An epoxy syringe hangs from an overhead actuator by way of two small slides. We need the bracket between the actuator and the first slide, two per machine, 600 a year.

Datum: the nozzle's tip, y to the rear, z up. The actuator's saddle faces down at z = 182.7. It is 52 mm long in y and 40 wide, centred at y = 53, with M4 threads 42 mm apart lengthwise and 28 across. Two on a diagonal will do. The slide's back is the upright plane y = 84; two M4 screws come from the front at z = 62 and 88. Slides and their motors fill the space in front of that plane up to z = 162, and a second dispenser works 100 mm to the side. The slides and syringe weigh about 1 kg. The syringe's motor kicks with up to 28 N vertically, on a line at y = 26.

A horizontal seat above and an upright one behind make an L. I mill it in one piece from 6061, so the right angle does not depend on a joint. It is 40 mm wide, like the saddle, which leaves the neighbour free.

The upper leg is 10 mm thick. Its underside is at z = 172.7, about 10 mm over the slides' highest point. It runs from y = 26 to the upright and so covers the whole saddle. Two plain holes on a diagonal take the M4 screws from below.

The upright is also 10 mm thick and reaches down to z = 52, past the lower screw. Its two M4 threads go right through. The motor's kick acts 63 mm in front of its middle: 28 x 63 = 1,760 N mm, or about 3 MPa across the threaded section. Strength is no issue. The thickness serves the threads and stiffness. The inner corner has a radius of 6.5 mm, which a sturdy cutter can reach.

The model, in CadQuery:

```python
"""Dispenser angle."""

import cadquery as cq

SCREW = 4
CLEARANCE = 4.5

STAGE_W = 40
STAGE_TOP = 58
SADDLE_L = 52
SADDLE_HOLES = (42, 28)
SLIDE_HOLES = 26
SLIDE_STROKE = 20
SLIDE_TOP = 31

TRACK_Z = 1000
BRIDGE_TOP = 1250
DISPENSE_DOWN = SLIDE_STROKE / 2 - 1
DISPENSER_HIGH = BRIDGE_TOP - (TRACK_Z + DISPENSE_DOWN + 0.3)
SYRINGE_HOLD = 75
SYRINGE_BACK = 22
DISPENSER_SADDLE = 53

PLATE = 10
face = SYRINGE_BACK + 2 * SLIDE_TOP
top = DISPENSER_HIGH - STAGE_TOP
nose = DISPENSER_SADDLE - SADDLE_L / 2 - 1

angle = (
    cq.Workplane("YZ")
    .polyline(
        [
            (face, SYRINGE_HOLD - 23),
            (face + PLATE, SYRINGE_HOLD - 23),
            (face + PLATE, top),
            (nose, top),
            (nose, top - PLATE),
            (face, top - PLATE),
        ]
    )
    .close()
    .extrude(STAGE_W / 2, both=True)
    .edges(cq.selectors.NearestToPointSelector((0, face, top - PLATE)))
    .fillet(6.5)
)

# Two of four screws, for a light load.
along, across = SADDLE_HOLES
angle = (
    angle.copyWorkplane(cq.Workplane("XY", origin=(0, DISPENSER_SADDLE, top)))
    .pushPoints([(-across / 2, -along / 2), (across / 2, along / 2)])
    .circle(CLEARANCE / 2)
    .cutBlind(-PLATE)
)

# Tapped holes for the slide
angle = (
    angle.copyWorkplane(cq.Workplane("XZ", origin=(0, face, SYRINGE_HOLD)))
    .pushPoints([(0, -SLIDE_HOLES / 2), (0, SLIDE_HOLES / 2)])
    .circle(SCREW / 2)
    .cutBlind(-PLATE)
)

result = angle
```
